Please close the front of a wall-mounted switch cabinet on a welding machine. Its body is 600 mm wide and 504 high outside. Four M6 nuts are fixed in its front lips, on a rectangle 566 wide and 400 high about the middle.

A foam strip, 10 wide and 6 thick, runs round the opening between door and lips. It has to be squeezed to 4 mm by spacers at the screws. Grinding dust, spatter and splashed water must stay out (IP54). The door comes off only for electrical work, and it must be earthed: the lead ends at an M6 stud 140 mm right of the middle and 150 below it, seen from the front. No controls are mounted on it. Sixty a year.

A flat sheet would bow between screws 566 mm apart and let the foam go slack. I fold all four edges back into 20 mm rims, which stiffen the sheet and also keep spatter from hitting the foam directly.

The door is 608 × 512 mm in 2 mm DC01, so the rims pass round the body with 2 mm of air on each side. Behind the 2 mm sheet and the 4 mm gap of the foam, they still lap over the body by 14 mm.

Laser cutting and four folds make it. The rims stop 4 mm short of each corner, so they fold without touching and need no weld; the foam seals inside them.

Four 6.6 mm holes match the nuts, and a fifth takes the earth stud. I add no hinges: the door is seldom opened, and four screws press the foam evenly.

The part in CadQuery (millimetres):

```python
"""Cabinet door. The origin is the middle of its outer face, and the rims run toward +z. Seen from the front, x runs right and y runs down."""

import cadquery as cq

CLEAR = {4: 4.5, 5: 5.5, 6: 6.6, 8: 9, 10: 11, 12: 13.5, 16: 17.5}
CAB_W = 600
CAB_H = 500
SHEET_T = 2
BEND_R = 2
DOOR_RIM, DOOR_GAP, DOOR_SCREWS = 20, 2, (CAB_W - 2 * 17, 400)
DOOR_EARTH = (140, -150)
SIDES = (-1, 1)


def corners(wide, high, at=(0, 0)):
    return [(at[0] + i * wide / 2, at[1] + j * high / 2) for i in SIDES for j in SIDES]


DOOR_HOLES = corners(*DOOR_SCREWS)
DOOR_W, DOOR_H = CAB_W + 2 * (DOOR_GAP + SHEET_T), CAB_H + 2 * (DOOR_GAP + SHEET_T + SHEET_T)

outer = BEND_R + SHEET_T


def rimmed(plane, span, length):
    return (
        cq.Workplane(plane)
        .moveTo(0, 0)
        .lineTo(span / 2 - outer, 0)
        .tangentArcPoint((span / 2, outer), relative=False)
        .lineTo(span / 2, DOOR_RIM)
        .lineTo(span / 2 - SHEET_T, DOOR_RIM)
        .lineTo(span / 2 - SHEET_T, outer)
        .tangentArcPoint((span / 2 - outer, SHEET_T), relative=False)
        .lineTo(0, SHEET_T)
        .mirrorY()
        .extrude(length / 2 - outer, both=True)
    )


# the face with two rims, both ways
door = rimmed("XZ", DOOR_W, DOOR_H).union(rimmed("YZ", DOOR_H, DOOR_W))

holes = (
    cq.Workplane("XY")
    .pushPoints(DOOR_HOLES + [(DOOR_EARTH[0], -DOOR_EARTH[1])])
    .circle(CLEAR[6] / 2)
    .extrude(DOOR_RIM, both=True)
)

result = door.cut(holes)
```
